Seat for a small towing winch on a boat's 4 mm deck. X aft, Y to port from the centreline, in mm.

- Winch: four M8 bolts at X 3050 and 3250, Y 319 and 681, from above only. The line leaves up to 310 above the seat and pulls aft with at most 1.8 kN.
- Under the deck, a bulkhead at X 2916 and a frame at X 3351 can carry load.
- Keep clear of three hatch rims: one ends at X 2912 and one starts at X 3313, both reaching Y 382; the third reaches Y 232 between them. A coaming stands at Y 740.
- Four cable glands pass here: M16 at 2990/382, 2990/342 and 3045/392, M25 at 2990/302. Their threads need more than the deck's 4 mm.
- Spray and standing water. 25 a year.

The pull tips the winch: 1.8 kN x 0.31 m = 560 Nm, or 2.8 kN on each pair of bolts 200 apart. A 4 mm deck can neither hold those threads nor spread the load, so a 12 mm plate of 5052-H32 is welded on top. It gives M8 one and a half diameters of thread, and the same thickness serves the four gland threads.

The outline comes from the hatches. Outboard of Y 400 the plate runs from X 2896 to 3371, 20 past the bulkhead and the frame, so the load goes into both. Inboard of that the hatch rims are in the way, and it draws back to X 2946 and 3300.

Between the feet the plate carries nothing, so a 160 x 256 window saves about 1.3 kg. It is laser-cut flat, with all threads drilled and tapped in one jig.

The part in FreeCAD (millimetres):

```python
"""Winch bed. It spans from the aft bulkhead to the next frame. Port is -Y here, so the brief's Y values turn negative; Z is up from the deck."""

import FreeCAD as App
import Part
from FreeCAD import Vector

PORT, STARBOARD = -1, 1
SIDES = (PORT, STARBOARD)
GLAND_THREAD = 25
SMALL_GLAND_THREAD = 16
SMALL, LARGE, MULTIWAY, TWIN = "Small gland", "Large gland", "Multiway gland", "Twin gland"
MAST_SOCKET, COAX_SOCKET, BILGE_OUTLET, SEA_OUTLET = "Mast socket", "Coaxial socket", "Bilge outlet", "Cooling outlet"
GLAND_THREADS = dict.fromkeys((SMALL, MAST_SOCKET, COAX_SOCKET), SMALL_GLAND_THREAD) | dict.fromkeys((LARGE, MULTIWAY, TWIN, BILGE_OUTLET, SEA_OUTLET), GLAND_THREAD)


def corners(x, y, centre=(0, 0)):
    return [(centre[0] + a * x, centre[1] + b * y) for a in SIDES for b in SIDES]


STEP = (4225, 125)
TRANSOM_X = STEP[0]
PAD_T = 12
FRAME_PITCH = 435
STATIONS = [TRANSOM_X - 4 - FRAME_PITCH * k for k in range(6, 0, -1)]
BULKHEADS = (960, STATIONS[0], STATIONS[3])
RISER_X = 2990
RISERS = {"port stop": (RISER_X, -382, 640, SMALL), "starboard stop": (RISER_X, 382, 640, SMALL), "mast data": (RISER_X, -342, 680, MAST_SOCKET),
          "mast supply": (RISER_X, 342, 680, MAST_SOCKET), "router": (3050, 382, 680, COAX_SOCKET), "radio": (3090, 382, 690, COAX_SOCKET)}
TOW_Y = -500  # the winch's middle, 500 to port
WINCH_X = 3150
DRUM_HALF = 56
WINCH_CHEEK_Y = DRUM_HALF + 82
WINCH_CHEEK_T = 6
WINCH_MOTOR = (-50, 54)
WINCH_FEET = corners(100, WINCH_CHEEK_Y + 43)
WINCH_GLAND, SLIP_RING_GLAND = (RISER_X, TOW_Y + WINCH_CHEEK_Y + WINCH_CHEEK_T + WINCH_MOTOR[1]), (3045, -392)
DECK_GLANDS = {(x, y): SMALL for x, y, *_ in RISERS.values()} | {WINCH_GLAND: LARGE, SLIP_RING_GLAND: SMALL}


def block(x, y, z, radius=0):
    solid = Part.makeBox(x[1] - x[0], y[1] - y[0], z[1] - z[0], Vector(x[0], y[0], z[0]))
    if not radius:
        return solid
    upright = [e for e in solid.Edges if abs(e.tangentAt(e.FirstParameter).z) > 0.9]
    return solid.makeFillet(radius, upright)


def span(size, middle=0):
    return middle - size / 2, middle + size / 2


def holes(diameter, low, high, points=((0, 0),)):
    return [Part.makeCylinder(diameter / 2, high - low, Vector(x, y, low)) for x, y in points]


def deck_gland_holes(side):
    cutters = []
    for point, kind in DECK_GLANDS.items():
        if point[1] * side > 0:
            cutters += holes(GLAND_THREADS[kind], 0, PAD_T, [point])
    return cutters


bed = block((BULKHEADS[2] + 30, 3300), span(2 * WINCH_CHEEK_Y + 170, TOW_Y), (0, PAD_T), 15)
bed = bed.fuse(block((BULKHEADS[2] - 20, STATIONS[4] + 20), (TOW_Y - WINCH_CHEEK_Y - 85, -400), (0, PAD_T), 15)).removeSplitter()
bed = bed.cut(block((3080, 3240), span(2 * WINCH_CHEEK_Y - 20, TOW_Y), (0, PAD_T), 30))
bed = bed.cut(holes(8, 0, PAD_T, [(WINCH_X + x, TOW_Y + y) for x, y in WINCH_FEET]))
bed = bed.cut(deck_gland_holes(PORT))

result = bed.removeSplitter()
Part.show(result)
```
